Ahead of the suction chamber of a floor squeegee hangs a flexible strip. It must let water and air in along its whole width, fast enough to carry the water off.

- It lies on the front face of a steel wall, 960 mm wide, from 25 to 80 mm above the strip's lower edge.
- M6 threads in the wall, 55 mm up, at 80, 260 and 440 mm to each side of the middle. A 30 mm high bar clamps the strip there.
- In use the tool sinks 5 mm further, so the strip bends back against the wall.
- The fan draws about 145 m³/h through each tool.
- Wet concrete, grit, detergent; it wears and is replaced.
- 80 a year, plus spares.

The strip must bend thousands of times and resist grit, so it is natural gum rubber, 6 mm thick, cut flat from sheet. It is 960 mm long and 72 mm high, which stops 8 mm below the wall's top.

Eight notches, 120 mm apart, let water in along the whole width. Each is 8 mm wide and 14 mm high with a round top. With the tool sunk 5 mm, about 9 mm of height stays open, or 65 mm² each. Through 520 mm² in all, 145 m³/h enters at about 77 m/s, close to the floor where the water lies. The notches end 11 mm below the steel wall, so the rubber between them can still bend.

Six 6.6 mm holes take the clamp screws. Holes and notches are symmetrical about the middle, so a blade with one worn edge can be turned back to front and used again.

CAD program (CadQuery, mm):

```python
"""Front blade."""

import cadquery as cq

SIDES = (-1, 1)
TOOL_L = 960
TOOL_Z = (25, 80)
BLADE_T = 6
BLADE_SCREWS = (80, 260, 440)
BLADE_SCREW_Z = 55

height = TOOL_Z[1] - 8
screw_d = 6.6
notches = 8
notch_d = 8
notch_travel = 20

result = (
    cq.Workplane("YZ")
    .rect(TOOL_L, height, centered=(True, False))
    .extrude(-BLADE_T)
    # screw holes
    .pushPoints([(s * y, BLADE_SCREW_Z) for s in SIDES for y in BLADE_SCREWS])
    .circle(screw_d / 2)
    .cutBlind(-BLADE_T)
    # notches, open at the bottom edge
    .pushPoints([((k - (notches - 1) / 2) * TOOL_L / notches, 0) for k in range(notches)])
    .slot2D(notch_travel + notch_d, notch_d, 90)
    .cutBlind(-BLADE_T)
)
```
